- Half of a surface hinge between the lid and base of a small wooden case. One item should serve on both; two hinges per case, so 800,000 a year.
- Datum: hinge pin's axis, level with the seam. Pin 2.5 mm thick, 80 mm long.
- Lid and base have flush back faces of 9 mm MDF under a 0.5 mm covering.
- The lid turns from shut to 100 degrees, where the hinge itself must stop it; there is no stay.
- At the stop, each hinge carries 1.5 N·m: a 10 N push at the lid's edge, 257 mm away, plus the lid's weight.
- Room: 10 mm behind the case, 35 mm above and below the seam.
- Dry rooms; visible, handled.

Four equal pieces a case call for a progressive die, and the curled knuckles for a soft steel: 1.2 mm DC01, nickel-plated.

Two knuckles, 14.6 mm wide, are placed off-centre so that a second leaf turned end for end fills the gaps. Between them a 17 mm strut is bent up at 50 degrees. At 100 degrees the two struts stand in line and meet end to end, 5.4 mm from the pin. Each then carries 1,500 / 5.4 = 280 N in compression, about 14 MPa.

Four 3.1 mm rivet holes lie 10 mm from the pin, one in line with each knuckle position. That line is the weak section: beside the strut, 46.8 mm of steel is left. The pin pulls on it with the same 280 N, parallel to the strut and 6.4 mm from the middle of the section, and these 1,800 N·mm give about 160 MPa. The knuckle nearer to the strut may take 65% of the pull, which makes up to 210 MPa on its side. Soft DC01 may yield at 140, so the strip must be ordered with a yield strength of at least 220 MPa, and the stop needs a test. Reliefs beside the strut let it bend without tearing the plate.

The part in OpenSCAD (millimetres):

```openscad
// Hinge leaf. Two knuckles, each at a rivet, and between them a strut. When the lid is open, the struts of the two leaves meet end to end, in line.

$fn = 96;

HINGE_L = 80;
HINGE_PIN = 2.5;
STEEL = 1.2;
BEND_R = 0.6;
PLAY = 0.2;
RIVET_HOLE = 3.1;
RIVET_EDGE = 10;
LEAF_W = 20;
LEAF_NOTCH = 3.2;
KNUCKLE_W = 15;
STRUT_W = 17;
STRUT_R = 6;
LID_OPEN = 100;
CORNER_R = 4;
CURL_IN = (HINGE_PIN + PLAY) / 2;
CURL_OUT = CURL_IN + STEEL;
eps = 0.01;

function pair(pitch, middle = 0) = [middle - pitch / 2, middle + pitch / 2];

KNUCKLES = [for (middle = pair(HINGE_L - 2 * KNUCKLE_W)) for (x = pair(KNUCKLE_W, middle)) x];

function polar(radius, angle) = radius * [cos(angle), sin(angle)];

function arc(centre, radius, from, to) =
    let (steps = ceil($fn * abs(to - from) / 360))
    [for (i = [0 : steps]) centre + polar(radius, from + (to - from) * i / steps)];

// Extrudes a profile drawn in y and z, centred on x = 0.
module extrude_x(width) {
    rotate([90, 0, 90])
        linear_extrude(width, center = true)
            children();
}

// Steel strip whose inner face runs through the corners, turning left by the angle.
module bent_strip(thickness, width, start, corner, end, angle) {
    centre = corner + BEND_R * [-tan(angle / 2), 1];
    extrude_x(width)
        polygon(concat(
            [start],
            arc(centre, BEND_R, -90, angle - 90),
            [end, end + thickness * [sin(angle), -cos(angle)]],
            arc(centre, BEND_R + thickness, angle - 90, -90),
            [start - [0, thickness]]
        ));
}

tip = polar(STRUT_R, 90 + LID_OPEN / 2);
root = tip[0] - (tip[1] + CURL_IN) / tan(LID_OPEN / 2);

module plate() {
    length = HINGE_L - 2 * PLAY;
    relief_l = HINGE_L - 4 * KNUCKLE_W + 2 * PLAY;
    translate([0, 0, -CURL_OUT])
        linear_extrude(STEEL)
            difference() {
                hull() {
                    for (x = pair(length - 2 * CORNER_R))
                        translate([x, CORNER_R - LEAF_W])
                            circle(CORNER_R);
                    translate([-length / 2, -LEAF_NOTCH - 1])
                        square([length, 1]);
                }
                // relief beside the strut
                translate([-relief_l / 2, root - STEEL])
                    square([relief_l, LEAF_W]);
            }
}

// Flat tongue that leaves the plate and curls around the pin.
module tongue() {
    extrude_x(KNUCKLE_W - 2 * PLAY)
        polygon(concat(
            [[-LEAF_NOTCH - eps, -CURL_OUT]],
            arc([0, 0], CURL_OUT, -90, 200),
            arc([0, 0], CURL_IN, 200, -90),
            [[-LEAF_NOTCH - eps, -CURL_IN]]
        ));
}

module strut() {
    bent_strip(STEEL, STRUT_W, [-LEAF_W, -CURL_IN], [root, -CURL_IN], tip, LID_OPEN / 2);
}

module rivet_holes() {
    for (x = KNUCKLES)
        translate([x, -RIVET_EDGE, -CURL_OUT - eps])
            cylinder(h = CURL_OUT + eps, d = RIVET_HOLE);
}

module leaf() {
    difference() {
        union() {
            plate();
            for (x = [KNUCKLES[0], KNUCKLES[2]])
                translate([x, 0, 0])
                    tongue();
            strut();
        }
        rivet_holes();
    }
}

leaf();
```
